Under the nose of a 10 kg robotic mower, this piece joins a castor wheel to the chassis and lets it swivel freely. Datum: the upright swivel axis, with heights above the ground.

- Chassis: two plain bushes of 8.08 bore, from 95 to 105 and from 141 to 151, flanges outermost.
- Wheel: 72 across, 28 wide, centred 28 behind the swivel axis at height 36. Its two bushes, also 8.08 bore, have outer faces 15 each side of its middle.
- Nothing may swing further than 80 from the axis, where the cutter's guard stands.
- Load: 26 N upward. If the wheel jams against a stone, the drive pushes with 107 N, level, at the wheel's centre.
- Wet grass, soil and fertiliser; no upkeep.
- Make 60,000 a year.

One bent rod can be both swivel and axle, with no weld to rust. The bushes set 8 mm, and bright stainless 304 runs in them without plating.

The jam decides the strength. At the lower bush 107 N acts on a lever of 59 and 26 N on one of 28, giving 7.0 N·m and 140 MPa, below the steel's yield of about 200. A 6 mm rod would see about 330 MPa and stay bent.

Three bends of 10 radius lead the rod sideways by 35, down beside the wheel and back through it. It passes the tread with about 5 to spare.

Two 3 mm cross holes take spring pins, which carry the thrust under the lower bush and beside the wheel. The upper hole runs across the mower, on the neutral axis of a knock from ahead, so it costs little strength: 146 MPa there. Both ends stand out of their bushes by about 4 for push-on caps and are chamfered for them.

The part in build123d (millimetres):

```python
"""Castor stem. A cranked rod: upright stem above, axle below"""

from build123d import *

JOINT_Z = 150
TOWER_Z = 96
CASTOR_R, CASTOR_W, TRAIL, CRANK_Y, ROD_D, ROD_BEND_R, THRUST_PIN = 36, 28, 28, 35, 8, 10, (3, 16)
BUSH_FLANGE = 1
WASHER_T = 1.6
CAP_SEAT_Z, CAP_SEAT_Y = JOINT_Z + BUSH_FLANGE + 0.3, -CASTOR_W / 2 - BUSH_FLANGE - 0.3
ROD_PATH = ((0, 0, CAP_SEAT_Z + 4), (0, 0, 79), (5, CRANK_Y, 62), (TRAIL, CRANK_Y, CASTOR_R), (TRAIL, CAP_SEAT_Y - 4, CASTOR_R))
THRUST_Z = TOWER_Z - BUSH_FLANGE - WASHER_T
STEM_PINS = (((0, 0, THRUST_Z - THRUST_PIN[0] / 2), (0, 1, 0)), ((TRAIL, WASHER_T + THRUST_PIN[0] / 2 - CAP_SEAT_Y, CASTOR_R), (1, 0, 0)))

with BuildPart() as stem:
    with BuildLine() as path:
        FilletPolyline(*ROD_PATH, radius=ROD_BEND_R)
    with BuildSketch(Plane.XY.offset(ROD_PATH[0][2])):
        Circle(ROD_D / 2)
    sweep(path=path.line)
    chamfer([stem.edges().sort_by(Axis.Z)[-1], stem.edges().sort_by(Axis.Y)[0]], 0.5)
    with Locations(*(Plane(place, z_dir=way) for place, way in STEM_PINS)):
        Cylinder(THRUST_PIN[0] / 2, 2 * ROD_D, mode=Mode.SUBTRACT)

result = stem.part
```
